- Outer shell of a furnace's lifting door. 1,500 a year.
- Datum, door shut: centre (x), door's front (y), bench (z).
- Four links carry the 27 N door: inner faces x ±146.7, pivots y 36.7, z 204.8 and 254.8.
- Lining tray: sides x ±145, front y 22, z 193 to 395. Fixings each side (y, z): (8, 256), (8, 356), (15, 293), (15, 387); the tray needs ±1 mm in y, to set the seal flat.
- Handle: x ±60, z 236, pulled with up to 25 N; at most 55 °C, so air must flow between shell and tray.
- Air slider: 6.8 mm neck, 18 mm level travel about x 0, z 223, shut at left. Its setting must be readable.
- Badge: 2 mm rivets, x 57.5 and 132.5, z 373.5.
- Room: y up to 62, z 182 to 405.

A folded pan gives the door its stiffness, its pivots and its air duct in one sheet. It is 1 mm stainless 304, laser cut and bent, 292 x 213 mm and 55 mm deep. That leaves 0.7 mm to the links on each side, and about 16 mm of metal behind the pivots' clinched studs.

The tray's screws pass through slots of 6.5 x 4.5 mm. They give the ±1 mm that sets the seal flat before tightening.

Air enters through four 48 x 15 mm openings below, all in front of the tray, and rises through the 21 mm gap. It leaves by ten 35 x 4 mm slots on top. The intakes' 2,850 mm² is about twice the outlets' 1,370 mm², so the inlet does not choke the draught.

The slider's slot is 24.8 mm long: less the 6.8 mm neck, its ends stop the travel at 18 mm. Above it a wedge-shaped opening grows from 1 to 7.5 mm toward the open end and shows the setting.

CAD program (FreeCAD, mm):

```python
"""Door skin."""

from math import cos, radians, sin, sqrt
import FreeCAD as App
import Part
from FreeCAD import Vector

SHEET = 1
VENT, VENT_PITCH, VENT_COUNT = (35, 4), 28, 10
CLEAR = 4.5
WALL_X = 146
DOOR_BOTTOM, DOOR_TOP, DOOR_DEPTH = 190, 403, 55
TRAY_Y = 23
HANDLE_Z = 236
HANDLE_PITCH = 120
HANDLE_PLATE = (36, 50, 2)
DOOR_FIXINGS = [(8, 256), (8, 356), (15, 293), (15, 387)]
SLIDER_Z = 223
SLIDER_TRAVEL = 18
KNOB_NECK = 6.8
DOOR_INTAKE = (48, 15)
DOOR_INTAKES = (62, 114)
BADGE_AT = (95, 382)
BADGE_RIVETS = [(-37.5, -8.5), (37.5, -8.5)]
LINK_L = 150
SHUT = 36
PIVOT_Y = 158
PIVOT_Z = (293, 343)
X, Y, Z = Vector(1, 0, 0), Vector(0, 1, 0), Vector(0, 0, 1)
SIDES = (-1, 1)


def on_link(z, along, slope=-SHUT):
    """(y, z) of a point of the link that turns at height z, measured toward the door."""
    c, s = cos(radians(slope)), sin(radians(slope))
    return PIVOT_Y - along * c, z + along * s


DOOR_PINS = [on_link(z, LINK_L) for z in PIVOT_Z]
HANDLE_SCREWS = [Vector(s * HANDLE_PITCH / 2, SHEET + HANDLE_PLATE[2], HANDLE_Z) for s in SIDES]


def folded(across, axis, ends, span, t=SHEET, r=SHEET):
    """Front sheet between two ends, with both flanges bent back to an inner radius r, over a span along the axis."""
    low, high = ends
    R = r + t

    def at(u, y):
        return across * u + Y * y + axis * span[0]

    def line(a, b):
        return Part.LineSegment(at(*a), at(*b)).toShape()

    def arc(a, u, side, radius, b):
        k = radius * sqrt(0.5)
        return Part.Arc(at(*a), at(u + side * k, R - k), at(*b)).toShape()

    section = Part.Wire([
        line((low, DOOR_DEPTH), (low, R)),
        arc((low, R), low + R, -1, R, (low + R, 0)),
        line((low + R, 0), (high - R, 0)),
        arc((high - R, 0), high - R, 1, R, (high, R)),
        line((high, R), (high, DOOR_DEPTH)),
        line((high, DOOR_DEPTH), (high - t, DOOR_DEPTH)),
        line((high - t, DOOR_DEPTH), (high - t, R)),
        arc((high - t, R), high - R, 1, r, (high - R, t)),
        line((high - R, t), (low + R, t)),
        arc((low + R, t), low + R, -1, r, (low + t, R)),
        line((low + t, R), (low + t, DOOR_DEPTH)),
        line((low + t, DOOR_DEPTH), (low, DOOR_DEPTH)),
    ])
    return Part.Face(section).extrude(axis * (span[1] - span[0]))


def holes(places, way, d, depth=10):
    return [Part.makeCylinder(d / 2, depth, p - way * (depth / 2), way) for p in places]


def block(xs, ys, zs):
    size = [abs(b - a) for a, b in (xs, ys, zs)]
    return Part.makeBox(*size, Vector(min(xs), min(ys), min(zs)))


def slot(centre, way, length, d, depth):
    """Slot with its arc centres length apart along way, extruded by the vector depth."""
    a, b = centre - way * (length / 2), centre + way * (length / 2)
    end = way * (d / 2)
    side = way.cross(depth).normalize() * (d / 2)
    outline = Part.Wire([
        Part.LineSegment(a + side, b + side).toShape(),
        Part.Arc(b + side, b + end, b - side).toShape(),
        Part.LineSegment(b - side, a - side).toShape(),
        Part.Arc(a - side, a - end, a + side).toShape(),
    ])
    return Part.Face(outline).extrude(depth)


def intake(u, v):
    """Rectangle with rounded corners, through the bottom sheet."""
    width, height = DOOR_INTAKE
    box = Part.makeBox(width, height, SHEET, Vector(u - width / 2, v - height / 2, DOOR_BOTTOM))
    upright = [e for e in box.Edges if e.BoundBox.ZLength > SHEET / 2]
    return box.makeFillet(3, upright)


bend, x = 2 * SHEET, WALL_X
skin = folded(X, Z, (-x, x), (DOOR_BOTTOM + bend, DOOR_TOP - bend))
parts = [folded(Z, X, (DOOR_BOTTOM, DOOR_TOP), (-x + bend, x - bend))]
for s in SIDES:  # the sides close the corners
    parts.append(block((s * (x - SHEET), s * x), (2 * bend, DOOR_DEPTH), (DOOR_BOTTOM + 0.2, DOOR_TOP - 0.2)))
skin = skin.multiFuse(parts).removeSplitter()

cuts = []
for i in range(VENT_COUNT):  # cooling air leaves on top
    u = (i - (VENT_COUNT - 1) / 2) * VENT_PITCH
    cuts.append(slot(Vector(u, DOOR_DEPTH / 2, DOOR_TOP - SHEET), Y, VENT[0] - VENT[1], VENT[1], Z * SHEET))
for s in SIDES:  # and enters below, between skin and tray
    for at in DOOR_INTAKES:
        cuts.append(intake(s * at, TRAY_Y - bend - DOOR_INTAKE[1] / 2))

# the slider's slot, and the wedge that its setting is read by
cuts.append(slot(Vector(0, 0, SLIDER_Z), X, SLIDER_TRAVEL + KNOB_NECK - 7, 7, Y * SHEET))
wedge = [Vector(u, 0, HANDLE_Z + v) for u, v in [(-10, 0), (10, 0), (10, 7.5), (-10, 1), (-10, 0)]]
cuts.append(Part.Face(Part.makePolygon(wedge)).extrude(Y * SHEET))

for y, z in DOOR_FIXINGS:  # the tray shifts in these slots, to set the seal flat
    cuts.append(slot(Vector(-x, y, z), Y, 2, CLEAR, X * (2 * x)))
cuts += holes(HANDLE_SCREWS, Y, CLEAR)
cuts += holes([Vector(s * x, y, z) for s in SIDES for y, z in DOOR_PINS], X, 4.96)
cuts += holes([Vector(BADGE_AT[0] + u, 0, BADGE_AT[1] + v) for u, v in BADGE_RIVETS], Y, 2.1)

result = skin.cut(cuts).removeSplitter()
Part.show(result)
```
